The whole robot arm turns about this standing piece, which joins the output of its first joint to a steel plate on the cabinet; 200 are needed a year. Measured back from the face of the joint's 90 mm output plate, screw heads on a 110 mm bearing ring end at 18.5 mm and the turning housing's 118 mm rim at 28.5 mm; the output plate has eight M6 threads on a 52 mm circle and a 6 mm dowel on the same circle, and cables leave through its middle. The steel plate offers a 70 mm pilot bore, four M8 threads on a 140 mm circle, a 6 mm dowel 70 mm from the centre, and access from above only; the arm brings 250 N m of tilt and 204 N m of twist. Seen from the steel plate, the output plate's dowel stands 22.5° anticlockwise of the steel plate's, each midway between two threads. A two-pin gauge sets the joint's zero across the seam: it needs a hole 2.5 mm wide and 1.2 mm deep in this piece, 4 mm from its rim and 90° clockwise of the steel plate's dowel, to match the one in the housing.

All the main faces are round and share one axis, so I turn the foot from 6061 bar and drill it on the mill. It is a cup with a flange. The cup, 118 mm outside like the housing, reaches over the bearing ring and stops 0.5 mm short of the turning rim. Inside, it steps from 111 mm, clear of the ring and its screw heads, to a 90 mm pilot for the output plate.

The 160 mm flange is 12 mm thick and brings the four M8 screws outside the cup, where a key reaches them from above. A spigot 3 mm long centres the foot in the steel plate.

Eight M6 screws clamp through an 11 mm floor. At 12 N m each pulls about 10 kN, and friction holds 8 × 10 kN × 0.15 × 26 mm = 312 N m, more than the 204 N m twist. The cables pass through a 24 mm hole.

The model, in build123d:

```python
"""Foot. Stands still on the steel plate and takes the output of the first joint, axis 0 in the code.

Drawn upside down: z = 0 is the drive's seat in the turning housing, the output plate's face lies at z = 52.5, and +z points to the steel plate.
"""

import math
from dataclasses import dataclass
from build123d import *

GAP, BREAK = 0.5, 0.5  # between two links; lead-in chamfer
SLIP = 0.04
CLEAR = {3: 3.4, 4: 4.5, 5: 5.5, 6: 6.6, 8: 9}
DOWEL = 6
FLANGE_T = 3
END_TURNS = 4
BRAKE_FLANGE = 2.5
READER_GAP = 9
READER_T = 2
CARRIER_T = 4
PAD_T = 0.5
POWER_DRIVER, WRIST_DRIVER = (72, 62), (57, 49)  # board, screw circle
WAVE_ROOM = 1
DOWEL_ANGLE = 22.5
LINK_BOLTS = 8
TUBE_FLOAT = 1


@dataclass(frozen=True)
class Drive:
    """One size of joint drive. Its z = 0 is the seat in the link, and +z points to the output."""

    size: int  # of the hat-type strain wave reducer, high-torque series
    ring: tuple  # crossed roller bearing: outside, raceway, bore, width
    fixed: tuple  # bolt circle, count, thread, screw length
    spline: tuple  # circular spline: outside, width; flexspline: outside, bore of its rim
    output: tuple  # bolt circle, screw length, metal under the heads, count
    plate: tuple  # output plate: outside, thickness; the link's bolt circle and thread
    motor: tuple  # stator outside, stack length, rotor outside, rotor bore
    case: tuple  # motor housing: pilot, body, standoff circle
    bearing: tuple  # ISO 15 number, bore, outside, width, inner ring's outside
    seal: tuple  # lip seal on the motor's side: outside, width
    nose: tuple  # lip seal on the output's side: bore, outside, width
    cord: tuple  # O-ring under the output plate: bore, cord
    tube: tuple  # cable tube: outside, wall; the motor shaft's bore
    brake: tuple  # outside, length, N m
    rating: tuple  # motor watts; rated and peak N m at the joint; N m that the motor holds for good at standstill
    grams: tuple  # reducer, stator, rotor, brake
    driver: tuple

    rim_z = 2 * FLANGE_T
    ring_z = 3 * FLANGE_T
    heads_z = property(lambda s: s.ring_z + s.ring[3])
    spline_z = property(lambda s: s.heads_z + 0.5)
    plate_z = property(lambda s: s.spline_z + s.spline[1])
    out_z = property(lambda s: s.plate_z + s.plate[1])
    front_z = property(lambda s: FLANGE_T - s.bearing[3])
    stack_z = property(lambda s: s.front_z - 1 - END_TURNS - s.motor[1])
    wall_z = property(lambda s: s.stack_z - END_TURNS - 1)
    rear_wall = property(lambda s: max(s.bearing[3] + WAVE_ROOM + 2, 9))
    back_z = property(lambda s: s.wall_z - s.rear_wall)
    brake_z = property(lambda s: s.back_z - s.brake[1])
    reader_z = property(lambda s: s.brake_z - READER_GAP)
    carrier_z = property(lambda s: s.reader_z - READER_T - CARRIER_T)
    driver_z = property(lambda s: s.carrier_z - PAD_T)
    tail = property(lambda s: s.bearing[1] - 1)
    lead_r = property(lambda s: s.motor[0] / 2 - 3.5)
    standoff = property(lambda s: round(s.back_z - BRAKE_FLANGE - s.reader_z))
    tube_z = property(lambda s: s.out_z - 2 - TUBE_FLOAT)
    tube_l = property(lambda s: s.tube_z - s.reader_z + 1)


LARGE = Drive(25, (110, 92, 68, 21), (102, 12, 4, 40), (85, 10, 63.5, 88), (77, 25, 7.5, 16), (90, 12, 52, 6), (76, 26, 44, 28), (92, 84, 75), (6805, 25, 37, 7, 28.8),
              (32, 4), (22, 28, 4), (67, 1), (16, 1, 19), (66, 13.5, 2), (400, 87, 204, 2), (1310, 430, 150, 240), POWER_DRIVER)
MEDIUM = Drive(20, (90, 76, 54, 18.5), (84, 12, 3, 35), (70, 7.5, 51, 72), (62, 20, 6.5, 16), (74, 12, 44, 5), (60, 18, 35, 23), (76, 68, 60), (6804, 20, 32, 7, 23.8),
               (26, 4), (18, 24, 3), (54, 1), (14, 1, 16), (52, 11.5, 1), (240, 52, 107, 0.85), (810, 210, 70, 130), POWER_DRIVER)
SMALL = Drive(14, (70, 56, 38, 15), (64, 8, 3, 35), (50, 6.5, 35.6, 52), (44, 16, 4, 8), (55, 10, 44, 4), (50, 13, 29, 19), (58, 56, 48), (6803, 17, 26, 5, 19.9),
              (23, 3), (15, 21, 3), (37.5, 0.8), (12, 1, 13), (42, 11.5, 0.3), (100, 10, 36, 0.38), (410, 120, 40, 80), WRIST_DRIVER)
SIZES = (LARGE, LARGE, MEDIUM, MEDIUM, SMALL, SMALL)
SINK = (24, 4, 4, 27.5, 20, 27.5)  # how far each drive's seat lies inside its link
PILOT_DEPTH = 4
WEB_BORE = 24
SHOULDER_D = 118
ELBOW_D = 106
ROLL_D = 98
HUB_D = 76
WRIST_D = 78
SEAM_D = (SHOULDER_D, SHOULDER_D, ELBOW_D, ROLL_D, HUB_D, WRIST_D)
ZERO_MARK = (2.5, 1.2, 4)  # a two-pin gauge enters a hole on each side of the seam when the axis stands at zero: diameter, depth, from the seam
ZERO_ANGLES = ((-90, -90), (90, -90), (90, -90), (-90, 90), (90, 90), (-90, -135))  # about each drive, on its link and on the link that it turns
FOOT_D = 160
FOOT_T = 12
FOOT_PCD = 140
FOOT_WEB = 8
FOOT_PILOT = (70, 3)
COLLAR_D = 76
CUT = Mode.SUBTRACT


def polar(r, angle):
    return r * math.cos(math.radians(angle)), r * math.sin(math.radians(angle))


def circle(pcd, count, start=0):
    return [polar(pcd / 2, start + 360 * k / count) for k in range(count)]


def outline(*points):
    """A flat face through (x, y) or (x, y, corner radius)."""
    face = Face(Wire.make_polygon([p[:2] for p in points]))
    for x, y, r in (p for p in points if len(p) > 2):
        face = face.fillet_2d(r, [face.vertices().sort_by_distance((x, y, 0))[0]])
    return face if face.normal_at().Z > 0 else -face


def section(*points):
    """Half the section of a round piece through (diameter, z), with a chamfer as third size, or a radius as fourth."""
    flat = []
    for before, p, after in zip(points[-1:] + points[:-1], points, points[1:] + points[:1]):
        a, b, c = (Vector(q[0] / 2, q[1]) for q in (before, p, after))
        flat += [(v.X, v.Y) for v in (b + (n - b).normalized() * p[2] for n in (a, c))] if len(p) == 3 else [(b.X, b.Y, *p[3:])]
    return Plane.XZ * outline(*flat)


def turned(*points):
    return Solid.revolve(section(*points), 360, Axis.Z)


def drill(d, depth, places, z=0, frame=Location(), sink=0):
    """Holes that go down from z at these places of the frame; sink is the diameter of a 90 degree countersink."""
    mouth = [(sink + 2, z + 1), (d, z - (sink - d) / 2)] if sink else [(d, z)]
    hole = turned((0, mouth[0][1]), *mouth, (d, z - depth), (0, z - depth))
    add([frame * Pos(*p) * hole for p in places], mode=CUT)


def radial(d, z, angle):
    """A frame on a round face, with its z pointing outward."""
    return Rot(0, 0, angle) * Pos(d / 2, 0, z) * Rot(0, 90, 0)


def link_holes(s):
    return circle(s.plate[2], LINK_BOLTS)


def link_dowel(s):
    return [polar(s.plate[2] / 2, DOWEL_ANGLE)]


def socket_bore(axis):
    """The steps inside the link that a drive's output plate goes into, from its mouth inward."""
    s = SIZES[axis]
    heads, clear = s.heads_z + s.fixed[2] + 1, s.ring[0] + 1
    steps = [(clear, SINK[axis] + GAP), (clear, heads)]
    if axis > 2:
        return steps + [(s.plate[0], heads), (s.plate[0], s.out_z)]
    return steps + [(s.plate[0] + 4, heads), (s.plate[0] + 4, s.out_z - PILOT_DEPTH), (s.plate[0], s.out_z - PILOT_DEPTH), (s.plate[0], s.out_z)]


def stepped(steps):
    """The room that a stepped bore takes, with a lead-in at each step."""
    way = math.copysign(1, steps[-1][1] - steps[0][1])
    points = [p for k, (d, z) in enumerate(steps) for p in ([(d, z)] if k % 2 else [(d + 2 * BREAK, z), (d, z + way * BREAK)])]
    return turned((0, steps[0][1]), *points, (0, steps[-1][1]))


def zero_mark(axis, turned_link=False):
    """In the drive's frame."""
    z = SINK[axis] + (GAP + ZERO_MARK[2] if turned_link else -ZERO_MARK[2])
    return radial(COLLAR_D if turned_link and axis == 5 else SEAM_D[axis], z, ZERO_ANGLES[axis][turned_link])


def cut_mark(frame):
    drill(ZERO_MARK[0], ZERO_MARK[1] + 1, [(0, 0)], 1, frame)


FOOT_Z = LARGE.out_z + FOOT_WEB
FOOT_HOLES, FOOT_DOWEL = circle(FOOT_PCD, 4, 45), (FOOT_PCD / 2, 0)

s, pilot, end = LARGE, FOOT_PILOT[0] - SLIP, FOOT_Z + FOOT_PILOT[1]
mouth = SINK[0] + GAP
with BuildPart() as part:
    revolve(section((0, mouth), (SHOULDER_D, mouth, BREAK), (SHOULDER_D, FOOT_Z - FOOT_T), (FOOT_D, FOOT_Z - FOOT_T, 1), (FOOT_D, FOOT_Z, 1), (pilot, FOOT_Z), (pilot, end, BREAK), (0, end)), Axis.Z)
    add(stepped(socket_bore(0) + [(WEB_BORE, s.out_z), (WEB_BORE, end)]), mode=CUT)
    drill(CLEAR[s.plate[3]], end - s.out_z, link_holes(s), end)
    drill(DOWEL + 0.05, end - s.out_z, link_dowel(s), end)
    drill(CLEAR[8], FOOT_T, FOOT_HOLES, FOOT_Z)
    drill(DOWEL + 0.05, FOOT_T, [FOOT_DOWEL], FOOT_Z)
    cut_mark(zero_mark(0, True))

result = part.part
```
